- Seals the front deck of a robot's hull to IP65. The deck also carries the robot's arm, so the arm's whole moment crosses this joint: about 700 N m, from a load 1.5 m out.
- Datum: hull middle, X forward. The deck is a 12 mm aluminium plate from X 193.5 to 468 mm, 346 mm wide.
- It lies on a milled rim: side plates from Y 160 to 170 mm on both sides, a cross bar from X 443 to 463 mm, and another from X 177 to 209 mm that it shares with the next cover.
- Sixteen M6 screws: at X 240, 325 and 410, Y ±165; at X 453, Y 0, ±75 and ±150; at X 202, Y 0, ±50 and ±100.
- Greased drives hang inside. -20 to +50 °C.
- One per robot, 40 a year.

This seal lies in the arm's load path, so its thickness matters more than its width. The outer screw rows are 251 mm apart. Each 0.1 mm that the rubber gives at one row moves the load by 0.1 × 1,500 / 251 = 0.6 mm. I therefore use 0.5 mm sheet. A squeeze of 20 % takes up only 0.1 mm, where 2 mm sheet would take 0.4 mm. So thin a seal needs flat faces, and the rim is milled.

NBR stands the grease inside. The ring is laser-cut in one piece, so no joint can leak at a corner.

Its outside follows the deck, and its 234 × 320 mm opening follows the inner edges of the rim. The screw holes are 6.6 mm. Along the sides they leave only 1.7 mm of rubber on the inside, which is the weakest line of the seal.

CAD program (CadQuery, mm):

```python
"""Front gasket."""

import cadquery as cq

HULL_Y = 160
SIDE_T = 10
END_BAR = (453, 20)
MID_BAR = (193, 32)
MID_BAR_ROW = 9
DECK_END = 468
DECK_GAP = 1
THIN_GASKET_T = 0.5
SIDE_Y = HULL_Y + SIDE_T
EDGE_Y = HULL_Y + SIDE_T / 2
END_SCREWS_X = (240, 325, 410)
END_BAR_SCREWS_Y, MID_BAR_SCREWS_Y = (-150, -75, 0, 75, 150), (-100, -50, 0, 50, 100)
CLEARANCE = {3: 3.4, 4: 4.5, 5: 5.5, 6: 6.6, 8: 9, 10: 11, 12: 13}

thickness = THIN_GASKET_T


def plate(near, far, width, radius):
    """A plate from near to far along X, with rounded corners."""
    return (
        cq.Workplane("XY", origin=((near + far) / 2, 0, 0))
        .rect(far - near, width)
        .extrude(thickness)
        .edges("|Z")
        .fillet(radius)
    )


deck_holes = (
    [(x, way * EDGE_Y) for x in END_SCREWS_X for way in (1, -1)]
    + [(END_BAR[0], y) for y in END_BAR_SCREWS_Y]
    + [(MID_BAR[0] + MID_BAR_ROW, y) for y in MID_BAR_SCREWS_Y]
)

deck_outline = plate(MID_BAR[0] + DECK_GAP / 2, DECK_END, 2 * SIDE_Y + 6, 6)
window = plate(MID_BAR[0] + MID_BAR[1] / 2, END_BAR[0] - END_BAR[1] / 2, 2 * HULL_Y, 2)

seal = (
    deck_outline.cut(window)
    .copyWorkplane(cq.Workplane("XY", origin=(0, 0, thickness)))
    .pushPoints(deck_holes)
    .hole(CLEARANCE[6])
)

result = seal
```
